When a robot joint loses power, a spring drops a 5 mm steel pin beside the motor shaft, 30 mm from its axis. We need the toothed wheel that this pin catches.

The wheel rides on a hub of Ø39.8 with a tolerance ring under it that needs a bore of 40 and slips at up to 4 N·m. There is 3.1 mm of height between the hub's flange and its snap ring. The wheel turns in a round recess of Ø66.

The gear behind the shaft has a ratio of 101, and the joint may move 0.9° at most before the pin holds it. The pin must fall in easily wherever the wheel stops. In the worst case it catches a rotor at 3100 rpm: the wheel stops dead and the rotor slips on inside it. Three per robot, 300 a year.

A joint angle of 0.9° is 91° at the shaft, so four teeth are enough, and four leave the widest gaps for the pin.

The wheel stops dead while the rotor slips, so it has to be light. A ring of 49 over the 40 bore with four slim teeth out to Ø64, all 3 thick, weighs about 18 g and holds some 0.5 J at 3100 rpm.

The teeth taper from 5.65 at the ring to 3 at the tip, with 2 mm fillets at the root. At 4 N·m the pin pushes with 133 N, 5.5 mm above the root: about 46 MPa in bending. The blow itself is higher and needs a test, so I take 42CrMo4 and harden it, which also saves the bore from wear by the slipping ring.

The outline is flat, so a laser cuts it from 4 mm plate. The faces and the bore are then turned, with a lead-in for the tolerance ring, and ground after hardening. The faces are ground to 3 mm, +0/-0.05: rolled plate can be 0.2 mm too thick and warps in hardening, and the snap ring leaves only 0.1 mm of play.

CAD program (OpenSCAD, mm):

```openscad
// Arm brake star.

$fn = 180;

eps = 0.01;

LEAD_IN = 0.5;
BRAKE_TEETH = 4;
BRAKE_TOOTH_ROOT = 6;
BRAKE_TOOTH_TIP = 3;
BRAKE_TOOTH_FILLET = 2;
TEETH_LOW = 13;
TEETH_HIGH = 16;

tooth_root = 49;
wheel_d = 64;
star_bore = 40;

root = tooth_root / 2 - 1;
tip = wheel_d / 2;

// A bore with a lead-in.
module seated(d, depth) {
    translate([0, 0, -eps]) {
        cylinder(d = d, h = depth + 2 * eps);
        cylinder(r1 = d / 2 + LEAD_IN + eps, r2 = d / 2 - LEAD_IN, h = 2 * LEAD_IN + eps);
    }
}

module star() {
    offset(r = -BRAKE_TOOTH_FILLET) offset(delta = BRAKE_TOOTH_FILLET) {
        for (i = [0 : BRAKE_TEETH - 1])
            rotate(i * 360 / BRAKE_TEETH)
                polygon([
                    [root, -BRAKE_TOOTH_ROOT / 2],
                    [tip, -BRAKE_TOOTH_TIP / 2],
                    [tip, BRAKE_TOOTH_TIP / 2],
                    [root, BRAKE_TOOTH_ROOT / 2]
                ]);
        circle(d = tooth_root);
    }
}

difference() {
    linear_extrude(TEETH_HIGH - TEETH_LOW) star();
    seated(star_bore, TEETH_HIGH - TEETH_LOW);
}
```
